- Floor of an electric kettle: passes 2000 W into the water and keeps it from the live parts below.
- Datum: table and kettle axis.
- Shell: stainless 304, 0.6 mm, 164.8 mm inside; its lower edge is 54 mm up.
- Below: a brazed aluminium disc, 110 mm across, which spreads the heat; welded studs up to 65 mm from the axis. The underside must be flat there, 52.4 mm up.
- A 7 mm steam tube passes upright, 64 mm from the axis, and is welded in.
- Water: 1.7 L, 17 N; its surface should lie as low as possible.
- Scale, daily boiling and occasional dry heating; no rubber seals.
- Quantity: 200,000 a year.

No rubber means welding the floor into the shell, so it is the same stainless 304. Over the 110 mm disc 2000 W is 21 W/cm², and across 0.6 mm of steel that costs only about 8 K.

The sheet is blanked and drawn twice to a sunk dish. A 6 mm skirt stands inside the shell and ends level with its edge, 54 mm up, so the weld runs round from below where the laser can reach it. From the skirt the sheet turns over at 60 mm and drops to a floor 53 mm up. The 7 mm of sink holds about 0.13 L and lowers the water level by about 10 mm.

The floor stays flat to about 72 mm radius, past the studs and the tube. The tube's hole is 7.1 mm, a close fit for the weld. Generous radii of 2 to 3 mm suit the drawing.

The part in CadQuery (millimetres):

```python
"""Heater plate."""

from math import copysign, sin, tan
import cadquery as cq

SHELL_T = 0.6
WAIST_R = 83
WAIST_Z = 54
FLOOR_Z, PLATE_T, PLATE_RIM_Z = 53, 0.6, 60
PLATE = [(WAIST_R - SHELL_T, WAIST_Z, 0), (WAIST_R - SHELL_T, PLATE_RIM_Z, 2), (77.5, PLATE_RIM_Z, 2.4), (74, FLOOR_Z, 3), (0, FLOOR_Z, 0)]
STEAM_R = 64
STEAM_ANGLE = 157.5
STEAM_D = 7
STEAM_HOLE = STEAM_D + 0.1


def beside(line, gap):
    """The same line of corners, moved to its left."""
    points = [cq.Vector(u, v) for u, v, _ in line]
    normals = [cq.Vector(a.y - b.y, b.x - a.x).normalized() for a, b in zip(points, points[1:])]
    moved = []
    for p, (_, _, radius), a, b in zip(points, line, normals[:1] + normals, normals + normals[-1:]):
        q = p + (a + b) * (gap / (1 + a.dot(b)))
        moved.append((q.x, q.y, radius and max(radius - gap * copysign(1, a.cross(b).z), 0)))
    return moved


def wall(line, thick):
    return line + beside(line, thick)[::-1]


def section(corners):
    """Closed outline on YZ, each corner rounded by its own radius; the first is sharp."""
    points = [cq.Vector(u, v) for u, v, _ in corners]
    face = cq.Workplane("YZ").moveTo(points[0].x, points[0].y)
    for i in range(1, len(corners)):
        p, radius = points[i], corners[i][2]
        if not radius:
            face = face.lineTo(p.x, p.y)
            continue
        a = (points[i - 1] - p).normalized()
        b = (points[(i + 1) % len(points)] - p).normalized()
        half = a.getAngle(b) / 2
        start = p + a * (radius / tan(half))
        middle = p + (a + b).normalized() * (radius / sin(half) - radius)
        end = p + b * (radius / tan(half))
        face = face.lineTo(start.x, start.y).threePointArc((middle.x, middle.y), (end.x, end.y))
    return face.close()


def turned(corners):
    return section(corners).revolve(360, (0, 0), (0, 1))


steam = (
    cq.Workplane("XY", origin=(0, 0, FLOOR_Z))
    .polarArray(STEAM_R, STEAM_ANGLE, 360, 1)
    .circle(STEAM_HOLE / 2)
    .extrude(2, both=True)
)

plate = turned(wall(PLATE, PLATE_T)).cut(steam)

result = plate
```
